The operator of a stand-on machine steadies himself on this rail, outdoors and often in gloves, and may pull on it with 300 N in any direction. Measured from the left leg's axis at the top face of the control panel, the left leg stands on a 4 mm pad and the right leg on the panel itself, 433 mm to the right. Two drive levers swing toward the rail from behind, 290 to 460 mm to the right: at their limit their front faces are 30.7 mm behind the plane of the legs at panel level, and 1 mm closer for every 9.5 mm of height. The yearly need is 400.

One S235 tube, 28 × 2.5 mm, is bent twice into a hoop, so there are no joints where the hands go. The hoop leans 13° forward from its feet, which are cut to match, and its middle line is 148 mm above the panel. Upright, it would be at 152 mm. There the levers stop 14.7 mm behind the legs' plane and the tube takes up 14 mm, so they would just miss; a rail 8 mm higher would be touched. A 0.7 mm gap is a pinch point for fingers round the rail or a lever, and a label alone won't do: a bare finger needs 25 mm, and a gloved one more. The lean sets the top 34 mm farther forward and 4 mm lower, which leaves 35 mm. The label is still needed, as the foot of the right leg stays 16 mm from the lever.

If one leg takes the whole pull, 152 mm along it from the foot, the bending stress at its foot is 300 × 152 / 1,174 = 39 MPa, far below yield.

The bends have a 60 mm radius, about two diameters, which the tube bender can form without flattening. They leave 88 mm straight on the shorter leg for the clamp. The left leg is 4 mm shorter than the right, for its pad. The rail is welded down and then powder coated.

CAD program (CadQuery, mm):

```python
"""Hand rail. x runs to the rear, y to the right and z up; the panel's top face is at z = 676, and the left leg's axis meets it at x = 64, y = -292."""

import cadquery as cq

POST_H = 672
PANEL_T = 4
PANEL_TOP = POST_H + PANEL_T
HAND_RAIL = [(64, -292, PANEL_TOP + 4), (64, -292, 828), (64, 141, 828), (64, 141, PANEL_TOP)]
RAIL_TUBE = (28, 2.5, 60)
LEAN = 13  # degrees forward from the feet, which keeps the top 35 mm from the drive levers

d, wall, radius = RAIL_TUBE
x, y0, z0 = HAND_RAIL[0]
_, y1, top = HAND_RAIL[2]
z1 = HAND_RAIL[3][2]
spare = d / 2  # on each leg, cut off once the hoop leans

path = (
    cq.Workplane("YZ", origin=(x, 0, 0))
    .moveTo(y0, z0 - spare)
    .lineTo(y0, top - radius)
    .tangentArcPoint((y0 + radius, top), relative=False)
    .lineTo(y1 - radius, top)
    .tangentArcPoint((y1, top - radius), relative=False)
    .lineTo(y1, z1 - spare)
    .wire()
)

rail = (
    cq.Workplane("XY", origin=(x, y0, z0 - spare))
    .circle(d / 2)
    .circle(d / 2 - wall)
    .sweep(path)
    .rotate((x, 0, PANEL_TOP), (x, 1, PANEL_TOP), -LEAN)
)

# the feet are cut level, the left one for its pad
for y, foot in ((y0, z0), (y1, z1)):
    rail = rail.cut(cq.Workplane("XY", origin=(x, y, foot)).rect(2 * d, 2 * d).extrude(-2 * d))

result = rail
```
